Bare copper bars run along a row of insulating posts in a transformer, and need holding down where they cross. Each holder takes two bars. Six holders a transformer, 1,800 a year.

At each crossing the post is 40 mm wide, with a flat face and one 9 mm hole. Take that hole as the origin. The bars lie flat on the post, 25 mm wide and 5 mm thick, with centre lines 26 mm above and below it. The next bar's edge is at least 65 mm away.

The bars are up to 693 V apart. In a short circuit they push each other sideways, along the post's face, with about 150 N each at a crossing. The surroundings are hot.

One bolt between two bars is all the post offers, so the holder is a small bridge that presses both bars at once. It touches bare copper at two voltages, so it must insulate. I saw it from 12 mm G10 laminate.

It is 90 mm long. The bars' outer edges lie 38.5 mm from the hole, so it covers both with 6.5 mm to spare at each end, and it stays clear of the next bar. Its width of 40 mm matches the post.

The bars are held against the sideways push by friction on two faces. At a coefficient of 0.2, each needs 150 / 0.4 = 375 N, or 750 N from the bolt. I size for 2 kN: 1,000 N at 26 mm bends the section beside the 9 mm hole to 35 MPa, which is low for this laminate. An M8 bolt gives 2 kN at about 3 N m (0.2 × 8 mm × 2,000 N), and must be tightened to that with a torque wrench. The 25 N m usual for a steel M8 would give nearly 16 kN and, by the same sum, over 270 MPa, too much for hot laminate.

There are no grooves for the bars, so their bending tolerance doesn't matter.

CAD program (FreeCAD, mm):

```python
"""Bar cleat."""

import FreeCAD as App
import Part
from FreeCAD import Vector

LEAD_POST_W = 40
CLEAT_L = 90
CLEAT_T = 12
CLEAR = {4: 4.5, 5: 5.5, 8: 9, 10: 11, 12: 14, 16: 18}
length = LEAD_POST_W
width = CLEAT_L
thickness = CLEAT_T
holes = [(0, 0)]
d = CLEAR[8]

piece = Part.makeBox(length, width, thickness, Vector(-length / 2, -width / 2, 0))
for x, y in holes:
    piece = piece.cut(Part.makeCylinder(d / 2, thickness + 2, Vector(x, y, -1)))

result = piece
Part.show(result)
```
